Inside a robot's wrist, a small bevel pinion turns the tool flange. Take the point where the two axes cross, at 90°, as datum. The wheel on the flange's shaft has 26 teeth of outer module 2 and a 9 mm face, and we want a ratio of 26:18. Your pinion is held by the hub of a ring gear on its own axis. That hub ends 32 mm from the datum, is 20 mm thick there, and has a 12 mm bore right through. Assembly is from the datum's side, by pressing. The flange needs up to 35 N m, both ways, and shims set the mesh, so play can be small. The gears are lubricated. Plan for 1,500 a year.

The ratio gives 18 teeth of module 2. At the peak the pinion carries 35 × 18/26 = 24 N m.

I make head and shank in one piece. A separate gear on a 12 mm shaft would need a second press fit. The shank is 12.03 mm thick and 34 mm long. Pressed into the hub it holds over 100 N m at a friction of 0.12, so no key is needed. Its shear stress is 16 × 24,200/(π × 12³) = 71 MPa.

An 18 mm collar meets the hub's end, 32 mm from the crossing point, and so fixes the pinion's place.

The 9 mm face is 28% of the 31.6 mm cone. The teeth are stubs, 0.8 module above the pitch cone, and are thinned by only 0.01 mm.

The blank is turned from 16MnCr5, its teeth are milled, and after case-hardening the shank is ground.

The part in build123d (millimetres):

```python
"""Bevel pinion."""

import math
from build123d import *

def circle(pcd, count, first=0.0, about=(0, 0)):
    """Places evenly spaced on a pitch circle."""
    turns = [math.radians(first + 360 * k / count) for k in range(count)]
    return [(about[0] + pcd / 2 * math.cos(t), about[1] + pcd / 2 * math.sin(t)) for t in turns]


def polar(radius, angle, about=(0, 0)):
    return circle(2 * radius, 1, angle, about)[0]


OUTPUT_BACKLASH = 0.01
GRIP = 0.03  # interference, on the diameter, of a press fit between ground faces that carry torque
BEVEL_MODULE, BEVEL_PINION_TEETH, BEVEL_WHEEL_TEETH, BEVEL_FACE = 2, 18, 26, 9  # the flanks bear 900 MPa at the flange's rated torque of 15 N m, and 1370 at its peak of 35 N m
BEVEL_SHANK = 12
BEVEL_PINION_BACK = -27.5


def across(axis, level):
    """The sketch plane across an axis; its coordinates are the other two axes, in order."""
    return {"X": Plane.YZ.offset(level), "Y": Plane.XZ.offset(-level), "Z": Plane.XY.offset(level)}[axis]


def way(side):
    return Vector(*[(side[-1] == a) * (-1 if side[0] == "-" else 1) for a in "XYZ"])


def seat(side, level, place=(0, 0), turn=0):
    """Where a piece lies whose own z points to that side."""
    origin = across(side[-1], level).from_local_coords(place)
    return Plane(origin, x_dir=way("Y" if side[-1] == "X" else "X"), z_dir=way(side)).location * Rot(0, 0, turn)


def spun(axis, points, place=(0, 0), mode=Mode.ADD, soft=False):
    """A body of revolution through (diameter, level). soft: its blunt corners flow into each other."""
    frame = Plane(seat(axis, 0, place))
    corners = [Vector(d / 2, level) for d, level in points]
    with BuildSketch(Plane(frame.origin, x_dir=frame.x_dir, z_dir=-frame.y_dir)) as section:
        Polygon(*corners, align=None)
        for before, corner, after in zip(corners, corners[1:], corners[2:]) if soft else ():
            bend = (corner - before).get_angle(after - corner)
            if 3 < bend < 60:
                reach = min(0.45 * (corner - before).length, 0.45 * (after - corner).length, 12)
                fillet(section.vertices().sort_by_distance(corner)[0], reach / math.tan(math.radians(bend / 2)))
    return revolve(section.sketch, Axis(frame.origin, frame.z_dir), mode=mode)


def half_tooth(module, count, radius, thinned):
    """Half the angle that a 20 degree involute tooth takes up at that radius."""
    involute = lambda angle: math.tan(angle) - angle
    pressure = math.radians(20)
    base = module * count / 2 * math.cos(pressure)
    return (math.pi / 2 - thinned / module) / count + involute(pressure) - involute(math.acos(min(base / radius, 1)))


def bevel_point(count, mate, height, share=1.0):
    """(diameter, z) of a point on the back cone, that high above the pitch cone, brought toward the apex by share. The apex is the origin."""
    cone = math.atan2(count, mate)
    return share * (BEVEL_MODULE * count + 2 * height * math.cos(cone)), share * (height * math.sin(cone) - BEVEL_MODULE * mate / 2)


BEVEL_CONE = BEVEL_MODULE / 2 * math.hypot(BEVEL_PINION_TEETH, BEVEL_WHEEL_TEETH)
BEVEL_TOE = 1 - BEVEL_FACE / BEVEL_CONE
BEVEL_TIP, BEVEL_ROOT = 0.8 * BEVEL_MODULE, -BEVEL_MODULE  # stub teeth


def bevel_gap(count, mate, steps=8):
    """One flank of the gap that lies on x, at the heel, from root to tip."""
    cone = math.atan2(count, mate)
    virtual = count / math.cos(cone)
    points = []
    for k in range(steps + 1):
        height = BEVEL_ROOT + (BEVEL_TIP + 0.3 - BEVEL_ROOT) * k / steps
        d, z = bevel_point(count, mate, height)
        angle = math.pi / count - half_tooth(BEVEL_MODULE, virtual, BEVEL_MODULE * virtual / 2 + height, OUTPUT_BACKLASH) / math.cos(cone)
        points.append(Vector(*polar(d / 2, math.degrees(angle)), z))
    return points


def bevel_pinion_section():
    heel, toe = (bevel_point(BEVEL_PINION_TEETH, BEVEL_WHEEL_TEETH, BEVEL_TIP, share) for share in (1, BEVEL_TOE))
    shank = BEVEL_SHANK + GRIP
    return [(0, -66), (shank - 1, -66), (shank, -65.5), (shank, -32), (18, -32), (18, BEVEL_PINION_BACK), (heel[0], BEVEL_PINION_BACK), heel, toe, (0, toe[1])]


section = bevel_pinion_section()
count = BEVEL_PINION_TEETH
mate = BEVEL_WHEEL_TEETH

flank = bevel_gap(count, mate)
rim = flank + [Vector(p.X, -p.Y, p.Z) for p in reversed(flank)]
mean = sum(rim, Vector()).normalized()
ends = [Face(Wire.make_polygon([p * (reach / p.dot(mean)) for p in rim])) for reach in (0.5 * BEVEL_CONE, 1.25 * BEVEL_CONE)]
with BuildPart() as gear:
    spun("Z", section)
    gap = loft(ends, ruled=True, mode=Mode.PRIVATE)
    add([Rot(0, 0, 360 * k / count) * gap for k in range(count)], mode=Mode.SUBTRACT)

result = gear.part
```
